- Closes the side of a robot's cabinet, flush with its 2 mm skin. A dust drawer and an extractor come out through the opening.
- Datum: the opening's lower front corner. Distances run rearward, then up.
- Opening: 410 mm wide up to 568 mm. Above that only the front 190 mm continues, up to 817 mm.
- Two concealed hinges sit inside the front edge, 103 and 713 mm up. Their pins lie 10.5 mm behind that edge and 8 mm inside the outer face. The door swings 105°.
- A lever lock has its axis at 362, 406 mm, an 18 mm boss, and M4 fixing threads 35 and 75 mm below.
- An upright stiffener is joined to the inside at 252 mm, from 33 to 533 mm up.
- A stop welded inside the skin reaches 12 mm into the opening from its rear edge, from 206 to 266 mm up. The shut door rests on it.
- Hand loads, dust, paint splashes.
- 100 a year.

The opening is L-shaped, so one L-shaped leaf covers it and a single lock frees both the drawer and the extractor above it. It is laser-cut from 2 mm S235, flush with the skin. The hinges and stiffener can be welded on before powder coating, and the leaf itself needs no bends because the stiffener supports its widest part.

The gap is 2.5 mm all round, except at the two hinges, and the hinge side decides it. The leaf is drawn for pins 11 mm behind the opening's edge, 0.5 mm more than the brief gives, for the reason below. As the door opens, its outer front corner swings round the pin. Level with the skin's inner face it reaches √(8.5² + 8² − 6²) = 10.0 mm towards the opening's edge, which is 11 mm away. That leaves 1.0 mm, while a gap under about 1.4 mm would scrape.

Fully open, the door comes closer. At 105° its outer face reaches (8 + 8 × sin 15°) / cos 15° = 10.43 mm at the skin's outer edge. With the pins 10.5 mm behind the edge, the 0.07 mm left would be less than the powder coat on the two parts, so the paint would rub there. The designer of the cabinet's right side is therefore asked to weld the hinges' fixed halves 0.5 mm farther rearward, which leaves 0.57 mm. The moving halves are welded on this leaf to match, with the pins 8.5 mm behind its straight front edge.

The hinges' fixed arms reach 4 mm in front of the pin. At 105° the inner corner of a straight front edge would stand only 6 × cos 15° − 8.5 × sin 15° = 3.6 mm in front of it, so the leaf would strike the arms at about 103°. The leaf's front edge is therefore cut back 2.5 mm at each hinge, over a height of 45 mm, which makes the gap 5 mm there. It lies 6 mm in front of the pin when shut, and 6 × cos 15° − 6 × sin 15° = 4.2 mm at 105°, which clears the arms. Pushed farther, the leaf meets them at about 107°, with 0.2 mm still free at the skin's outer edge, so the arms stop the door. The model below leaves out the hinges.

The lower part is 405 mm wide and the upper part 185 mm, with 812 mm of height in all. An 18.3 mm hole locates the lock's boss, and two 4.5 mm holes take its screws.

CAD program (OpenSCAD, mm):

```openscad
// Right door, drawn flat: x runs rearward, y up, and z inward from the outer face. The opening's lower front corner lies at x 115, y 567.

$fn = 96;

CLEAR_4 = 4.5;
SHEET = 2;
RIGHT_DOOR = [115, 525, 567, 1135, 305, 1384];
DOOR_GAP = 2.5;
HINGES = [670, 1280];
LOCK = [477, 973];
HINGE_NOTCH = [2.5, 45];  // in the leaf's front edge at each hinge: depth, height
CORNER = 1;

module bore(d, spot) {
    translate(spot) circle(d = d);
}

module oblong(u0, u1, v0, v1, radius) {
    offset(r = radius) offset(delta = -radius)
        translate([u0, v0]) square([u1 - u0, v1 - v0]);
}

module door_opening(inset = 0) {
    y0 = RIGHT_DOOR[0];
    y1 = RIGHT_DOOR[1];
    z0 = RIGHT_DOOR[2];
    z1 = RIGHT_DOOR[3];
    y2 = RIGHT_DOOR[4];
    z2 = RIGHT_DOOR[5];
    // rounds the outer corners and the inner one alike
    offset(r = CORNER) offset(r = -2 * CORNER) offset(delta = CORNER - inset)
        polygon([[y0, z0], [y1, z0], [y1, z1], [y2, z1], [y2, z2], [y0, z2]]);
}

module door_panel() {
    difference() {
        door_opening(DOOR_GAP);
        bore(18.3, LOCK);
        for (drop = [35, 75])
            bore(CLEAR_4, LOCK - [0, drop]);
    }
}

linear_extrude(SHEET)
    difference() {
        door_panel();
        deep = HINGE_NOTCH[0];
        high = HINGE_NOTCH[1];
        for (level = HINGES)  // clears the hinge's fixed arms when the door is fully open
            oblong(RIGHT_DOOR[0], RIGHT_DOOR[0] + DOOR_GAP + deep, level - high / 2, level + high / 2, CORNER);
    }
```
